- Packing between the flat polyethylene base of a model car and its small motor. Two identical pieces, stacked, must hold the motor 6 mm off the base.
- Datum: the point midway between two 3 mm locating rods that stand in the base, 23 mm apart. They pass through both pieces while the glue sets, and are then drawn. Their holes, in the pieces and in the base, are filled with hot melt.
- The motor lies between the rods, 20 mm wide, its shaft square to the line joining them. Its rear end must come 6.5 mm to one side of the datum, and its front face is 18.5 mm to the other.
- A pupil must be able to see where the rear end goes.
- The base is flat to 13 mm from the datum on the motor's front side.
- Everything is fixed with hot melt and wood glue. The belt pulls the motor with 0.64 N.
- 40,000 a year, at very low cost.

Glue and a light belt pull ask for a flat piece with a surface that takes adhesive well. Plywood 3 mm thick does that, and two layers make up the 6 mm. A laser cuts the outline and holes and engraves the line, with no tool to pay for.

The shape is half of a 40 mm disc. Its straight edge lies 10 mm behind the datum and its arc reaches 10 mm ahead, within the flat of the base. Two 3.3 mm holes, 23 mm apart, slide easily over the 3 mm rods, with about 3 mm of wood left outside each. Once the rods are drawn, the plugs of hot melt in these holes key the wood to the base, because glue alone clings poorly to polyethylene.

The engraved line is 6.5 mm behind the holes, where the motor's rear end belongs. It is 26 mm long, so it shows by 3 mm on each side of the 20 mm motor. At 0.2 mm wide and 0.3 mm deep it barely weakens the sheet. Both pieces carry it, so one cutting program serves for all.

CAD program (OpenSCAD, mm):

```openscad
/*
Mount half.

The origin is the middle of the straight edge, on the face towards the base; +x points to the motor's front, and the datum between the rods is at x = 10.
MOUNT_X, PILOT_X, MARK_X and MOTOR_AT are places on the car, where that datum is at x = 4.
*/

$fn = 96;

AXLE_D = 3;
AXLE_HOLE_D = 3.3;
BASE_Y = 184;  // the base is flat
BELT_X = 33;
BELT_W = 1.4;
PINION_FLANGE_GAP = 0.3;  // to the belt
MOUNT_D = 40;
MOUNT_T = 3;
MOUNT_X = -6;  // the straight edge
MARK = [0.2, 26, 0.3];  // an engraved line for the back of the motor's end cap, which puts its pulley on the belt line
MOTOR_D = 20;
MOTOR_FLATS = 15;
MOTOR_L = 25;
SHAFT_OUT = 11.5;
MOTOR_AT = [BELT_X + BELT_W / 2 + PINION_FLANGE_GAP - SHAFT_OUT, BASE_Y + 2 * MOUNT_T + MOTOR_FLATS / 2, 57];
PILOT_X = 4;
PILOT_PITCH = MOTOR_D + AXLE_D;
MARK_X = MOTOR_AT[0] - MOTOR_L;
eps = 0.01;

module outline() {
    difference() {
        circle(d = MOUNT_D);
        translate([-MOUNT_D, -MOUNT_D])
            square([MOUNT_D, 2 * MOUNT_D]);
        for (y = [-1, 1] * PILOT_PITCH / 2)
            translate([PILOT_X - MOUNT_X, y])
                circle(d = AXLE_HOLE_D);
    }
}

module half() {
    difference() {
        linear_extrude(MOUNT_T)
            outline();
        translate([MARK_X - MOUNT_X - MARK[0] / 2, -MARK[1] / 2, MOUNT_T - MARK[2]])
            cube(MARK + [0, 0, eps]);
    }
}

half();
```
